- Closes a hand opening in the side of a welding robot's base, and carries an encoder battery and a signal socket.
- Datum: the opening's centre, seen from outside, x to the right and y up.
- Base: opening 62 × 52; four M4 threads at (±36, ±31); around them a flat recess 88 × 78 with corners of radius 7. The base's side slopes, so the recess is 2.5 deep at the top and 4.1 at the bottom.
- Signal socket: M16 thread at (15.5, 12), put in from outside, with a nut of 19 across flats behind.
- Battery holder: inside, 57 × 18, centred at (0, −14), with two M3 threads 30 apart.
- Holder and socket come out together with this part when the cell is changed.
- Load: a hand pulling on the signal plug. Indoors, with welding dust.
- 200 a year.

Nothing here needs a formed shape, so a flat laser-cut blank of mild steel does the job. Stock sheet of 3.04 mm is stiff enough for a hand on the plug, and in the recess it lies within about 1 mm of flush with the base's side.

The blank is 83 × 73 with corners of radius 5. That covers the opening by 10.5 all round and leaves 2.5 to the recess, so it drops in without fitting. Four 4.5 holes take the M4 screws.

A 16.4 hole passes the socket's thread. Two 3.4 holes, 30 apart, hold the battery from outside, so its screws can be reached without a hand in the base. At y = −14 the holder clears the socket's nut and still passes the opening with 2.5 to spare at each end. The blank is tumbled to take off the laser's burr, then powder coated against rust.

The part in OpenSCAD (millimetres):

```openscad
// Service plate. The opening's centre lies at x = -212.5, y = 88; the inner face is on z = 0 and z points out of the base.

$fn = 96;
eps = 0.01;

CLEARANCE = [[3, 3.4], [4, 4.5]];

centre = [-212.5, 88];
half = [31, 26];  // half: of its window

THIN = 3.04;
USER_SOCKET = [-197, 100];
BATTERY = [centre[0], 74];
BATTERY_HOLES = [[-15, 0], [15, 0]];

module around(centre, half, more, r) {
    translate(centre)
        offset(r = r)
            square(2 * [half[0] + more - r, half[1] + more - r], center = true);
}

module hole(spot, d) {
    translate([spot[0], spot[1], -eps])
        cylinder(d = d, h = THIN + 2 * eps);
}

module hatch_plate() {
    difference() {
        linear_extrude(THIN)
            around(centre, half, 10.5, 5);
        for (u = [-1, 1], v = [-1, 1])
            hole(centre + [u * (half[0] + 5), v * (half[1] + 5)], lookup(4, CLEARANCE));
        hole(USER_SOCKET, 2 * 8.2);
        for (spot = BATTERY_HOLES)
            hole(BATTERY + spot, lookup(3, CLEARANCE));
    }
}

hatch_plate();
```
